The rear opening of a robot's elbow housing needs a removable cover that keeps out dust and splashed coolant and clears the motor inside. The housing's flat face is 136 mm wide and 110 high, with 28 mm radii at the top corners and 6 mm at the bottom, and carries a gasket that is 0.8 mm thick when squeezed. From the face's centre, four M5 threads lie 60 mm to each side at heights -45 and +21. The motor's round end, Ø58, stands 9 mm out of the face, 4 mm above the centre, and shifts 3 mm up or down when its belt is tensioned. There is no load beyond knocks, but weight at the elbow costs payload. Yearly quantity: 400.

A flat plate would hit the motor, which stands 9 mm out, so the cover is a shallow hood. It is 16 mm high with a 4 mm top, so its inside is 12 mm deep. With the gasket, that leaves 3.8 mm over the motor's end.

I cast it in A356: light, and a sand pattern is affordable for 400 a year where a die is not. From a 5 mm high rim the sides slope in by 9 mm to the top. This gives the pattern ample draft and sheds dust and liquid.

Solid bosses of 8 mm radius run down to the joint at each screw, so tightening presses metal on the gasket and does not bend the thin top. The heads sit 6 mm above the joint in 10 mm recesses that run out through the slope. The joint face is milled flat from 3 mm of stock. After drilling, the cover is tumbled to take off its sharp edges, then painted.

CAD program (FreeCAD, mm):

```python
"""Elbow rear cover. Its origin is the middle of its joint face; x runs across, y up, and z out of the housing."""

import math
import FreeCAD as App
import Part
from FreeCAD import Vector

STOCK = 3
CLEAR = {5: 5.5}

ELBOW_TOP = 208
ELBOW_HALF = 68
ELBOW_ROUND = 28
REAR_LOW = 98
REAR_T = 16
REAR_HEADS = 6
REAR_SCREWS = [(side * 60, z) for side in (1, -1) for z in (108, 174)]  # across, and up from the elbow's axis
REAR_MIDDLE = (ELBOW_TOP + REAR_LOW) / 2
REAR_POINTS = [Vector(y, z - REAR_MIDDLE, 0) for y, z in REAR_SCREWS]


def rounded(points, radii):
    """A closed wire through the points, with a radius at each corner (0: sharp)."""
    corners = []
    for i, (point, r) in enumerate(zip(points, radii)):
        if not r:
            corners.append((point, None, point))
            continue
        back = (points[i - 1] - point).normalize()
        ahead = (points[(i + 1) % len(points)] - point).normalize()
        half_angle = back.getAngle(ahead) / 2
        reach = r / math.tan(half_angle)
        middle = (back + ahead).normalize() * (r / math.sin(half_angle) - r)
        corners.append((point + back * reach, point + middle, point + ahead * reach))
    edges = []
    for i, (start, middle, end) in enumerate(corners):
        if middle is not None:
            edges.append(Part.Arc(start, middle, end).toShape())
        edges.append(Part.LineSegment(end, corners[(i + 1) % len(corners)][0]).toShape())
    return Part.Wire(edges)


def rear_outline(inset, z):
    """The outline of the housing's rear face at height z: x across, y up."""
    half = ELBOW_HALF - inset
    low, top = REAR_LOW + inset - REAR_MIDDLE, ELBOW_TOP - inset - REAR_MIDDLE
    points = [(-half, low), (half, low), (half, top - 1.5), (0, top), (-half, top - 1.5)]
    top_round = ELBOW_ROUND - inset
    return rounded([Vector(x, y, z) for x, y in points], [6, 6, top_round, 0, top_round])


def lofted(sections, edge):
    """A ruled solid through (z, inset) sections, with its top edges rounded."""
    solid = Part.makeLoft([rear_outline(inset, z) for z, inset in sections], True, True)
    top = sections[-1][0]
    return solid.makeFillet(edge, [e for e in solid.Edges if abs(e.CenterOfMass.z - top) < 0.01])


def cover_casting(rim, height, bevel, wall, screws, boss, edge):
    """The outside and the core."""
    cover = lofted([(-STOCK, -0.3), (rim, 0), (height, bevel)], edge)
    room = lofted([(-STOCK, wall), (rim - 1, wall + 0.5), (height - wall, bevel + 2)], 3)
    for p in screws:
        room = room.cut(Part.makeCone(boss, boss - 0.6, height + STOCK, p - Vector(0, 0, STOCK)))
    return cover, room


cover, room = cover_casting(5, REAR_T, 9, 4, REAR_POINTS, 8, 3)
result = cover.cut(room)

# joint face
width, depth = 2 * ELBOW_HALF + 16, ELBOW_TOP - REAR_LOW + 16
result = result.cut(Part.makeBox(width, depth, 2 * STOCK, Vector(-width / 2, -depth / 2, -2 * STOCK)))

# screw holes
for p in REAR_POINTS:
    hole = Part.makeCylinder(CLEAR[5] / 2, REAR_T, p)
    head = Part.makeCylinder(10 / 2, REAR_T - REAR_HEADS, p + Vector(0, 0, REAR_HEADS))
    result = result.cut(hole).cut(head)

Part.show(result)
```
